A clear 2 mm cover keeps hands off live 400 V bars in an outdoor cabinet. Four supports hold its back face 115 mm in front of a 3 mm earthed steel plate, each fixed at both ends by an M8 x 20 screw, with a 1.6 mm washer on the cover's side. Conductors pass as close as 35 mm to a support, and someone leaning on the cover may push one sideways with 100 N; condensation occurs, and the yearly need is 1200.

A metal post would carry earth potential out among the bars, so this one is an insulator: G10 glass-epoxy, which stays strong when damp. Sawing 20 mm rod and facing it to 115 mm needs no mould at this volume.

Pushed sideways, the post is a cantilever. 100 N × 115 mm over about 765 mm³, allowing for the threaded bore, is 15 MPa, low for the laminate.

Each end is tapped M8, 20 mm deep, with the drilled hole running on beneath. The screws enter 17 mm at the plate and 16.4 mm at the cover, so neither bottoms, and 65 mm of solid insulation remains between the drilled holes. Threads cut in the laminate save inserts; the cover comes off only for service. Both ends have a 0.5 mm chamfer.

The model, in CadQuery:

```python
"""Shield post."""

from math import radians, tan
import cadquery as cq

NUT_H = {4: 3.2, 5: 4.7, 6: 5.2, 8: 6.8, 10: 8.4, 12: 10.8, 16: 14.8, 20: 18, 30: 15}
COARSE = {5: 0.8, 6: 1, 8: 1.25, 10: 1.5, 12: 1.75, 20: 2.5}
PORCELAIN_TOP = 56
CUSHION_T = 2
CAP_T = 8
CAP_OUT = PORCELAIN_TOP + CUSHION_T
BAR_OUT = CAP_OUT + CAP_T + NUT_H[20]
BREAKER_D = 110
TERMINAL_H = 37
POST_H = 40
MOUNT_OUT = BAR_OUT - POST_H
SHIELD_OUT = BAR_OUT - TERMINAL_H + BREAKER_D + 2
SHIELD_POST_D = 20
SHIELD_THREAD_L = 20


def tapped_hole(d, depth):
    """A blind coarse thread down from the origin, with the drilled hole running on under it."""
    r, core, floor = d / 2, round(d - COARSE[d] + 0.01, 1) / 2, -depth - 3 * COARSE[d]
    return (
        cq.Workplane("XZ")
        .polyline([(0, 0), (r, 0), (r, -depth), (core, -depth), (core, floor), (0, floor - core * tan(radians(20)))])
        .close()
        .revolve(360, (0, 0), (0, 1))
    )


length = SHIELD_OUT - MOUNT_OUT
hole = tapped_hole(8, SHIELD_THREAD_L)
post = (
    cq.Workplane("XY")
    .circle(SHIELD_POST_D / 2)
    .extrude(length)
    .edges("%CIRCLE")
    .chamfer(0.5)
    .cut(hole.translate((0, 0, length)))
    .cut(hole.mirror("XY"))
)

result = post
```
